- Job: hold a small air cylinder upright in front of a vertical plate. The cylinder pushes a screwdriver down and lifts it again.
- Datum: the plate's front face, and the cylinder's axis 22 mm in front of it. Left and right are as seen from behind.
- The cylinder has a nose with an M16 x 1.5 thread, 16 mm long, pointing down. Its 22 mm body stands above.
- The plate is 12 mm thick. Two M4 screws come through it from behind, 10 mm to the left and 12 mm to the right of the axis, at one height; call this height zero.
- To the right, the moving screwdriver passes 24 mm from the axis.
- A filter is fixed to the plate from 9 mm above height zero.
- Air at up to 0.6 MPa on a 16 mm piston: at most 121 N upward on the support and 104 N downward, reversing with every screw driven. If the machine's lift stalls on an obstacle, 640 N upward.
- 200 a year.

The working load is small but reverses with every screw, so the joint must not work loose. A block of 6061-T6, 34 x 35 x 10 mm, is milled, with its front corners rounded to 6 mm. The cylinder's nose screws straight into an M16 x 1.5 thread through the full 10 mm, and thread locker secures it.

Two M4 threads, 10 mm deep, enter from the back, one on each side of the nose. Upward thrust tries to tip the shelf about its top edge, 5 mm above the screws: 121 x 22 / 5 = 530 N, or 270 N a screw. A stalled lift makes it 640 x 22 / 5 = 2.8 kN, or 1.4 kN a screw, still below the 2.5 kN that 2 N m gives an M4.

The thickness serves both joints: it gives that 5 mm lever and the length of the large thread. The shelf ends 18 mm to the right of the axis, 6 mm clear of the screwdriver, and its top is 4 mm below the filter. In front of the nose 5 mm of metal remains.

The part in CadQuery (millimetres):

```python
"""Cylinder shelf.

The plate's front face is x = 0, with the shelf towards -x and the right towards +y.
The cylinder's axis is at x = -22, y = -22, and the brief's height zero is z = 161.
"""

import cadquery as cq

ROD_AT = (-22, -22)
PERCH_Z, PERCH_SCREW_Y = (156, 166), (-32, -10)
PITCH = {3: 0.5, 4: 0.7, 5: 0.8, 6: 1, 8: 1.25}


def span(half, middle=0):
    return middle - half, middle + half


def tap(body, plane, spots, size, depth):
    """A blind tapped hole, with its core drilled two pitches further."""
    return (
        body.copyWorkplane(cq.Workplane(plane))
        .pushPoints(spots)
        .hole(size, depth)
        .pushPoints(spots)
        .hole(size - PITCH[size], depth + 2 * PITCH[size])
    )


PERCH_SCREWS = [(y, sum(PERCH_Z) / 2) for y in PERCH_SCREW_Y]
NOSE_THREAD = (16, 1.5)

front, (near, far) = ROD_AT[0] - 13, span(17, ROD_AT[1] + 1)
part = (
    cq.Workplane("XY", origin=(front, near, PERCH_Z[0]))
    .box(-front, far - near, PERCH_Z[1] - PERCH_Z[0], centered=False)
    .edges("|Z and <X")
    .fillet(6)
    .copyWorkplane(cq.Workplane("XY", origin=(*ROD_AT, PERCH_Z[1])))
    .hole(NOSE_THREAD[0])  # M16 x 1.5
)
part = tap(part, "YZ", PERCH_SCREWS, 4, 10)

result = part
```
